A delivery drone lands on two of these runners.

- Datum: middle of the runner, on its axis.
- Four clamps with 20 mm bores, each 42 mm long, sit on it at 62 and 123 mm either side of the middle. The inner two carry the legs. All are pushed on from the ends and set in place during assembly.
- A rubber sleeve, 30 mm across, is pushed 52 mm onto each end and has a 4 mm end wall. Only the sleeves touch the floor.
- Runner with sleeves: no longer than 560 mm.
- Worst case: the whole aircraft, 26.4 kg, comes down on one sleeve's tip.
- Wet, gritty yards.
- 100 a year.

The clamps set the outside at 20 mm and have to slide on, so the runner is a plain tube with no holes or bends. It is sawn from 6061-T6 and anodised against wet ground.

I cut it to 492 mm. With the sleeves' end walls the runner is 500 mm long, and 50 mm of bare tube lies between each outer clamp and its sleeve.

The wall follows from the one-ended landing. The weight, 260 N, acts about 244 mm from the middle, and the leg's clamp ends at 83 mm. That makes 260 N x 161 mm = 42 N m. A 1 mm wall gives a section modulus of 270 mm³, so the stress is 155 MPa, where 6061-T6 yields at about 240. Twice that landing on one tip would bend the tube. A thicker wall would cost mass on every flight, and a bent runner is cheap to replace.

CAD program (build123d, mm):

```python
"""Skid, along +X from its origin on the axis at one end; the brief's datum, the middle, is at x = 246."""

from build123d import *

SKID_L = 500
SKID_D = 20
GEAR_WALL = 1
CAP_END = 4
CUT = Mode.SUBTRACT
SKID_TUBE_L = SKID_L - 2 * CAP_END
diameter = SKID_D
wall = GEAR_WALL
length = SKID_TUBE_L
holes = ()

with BuildPart() as tube:
    with BuildSketch(Plane.YZ):
        Circle(diameter / 2)
        Circle(diameter / 2 - wall, mode=CUT)
    extrude(amount=length)
    for x, hole in holes:
        with Locations((x, 0, 0)):
            Cylinder(hole / 2, 2 * diameter, mode=CUT)

result = tube.part
```
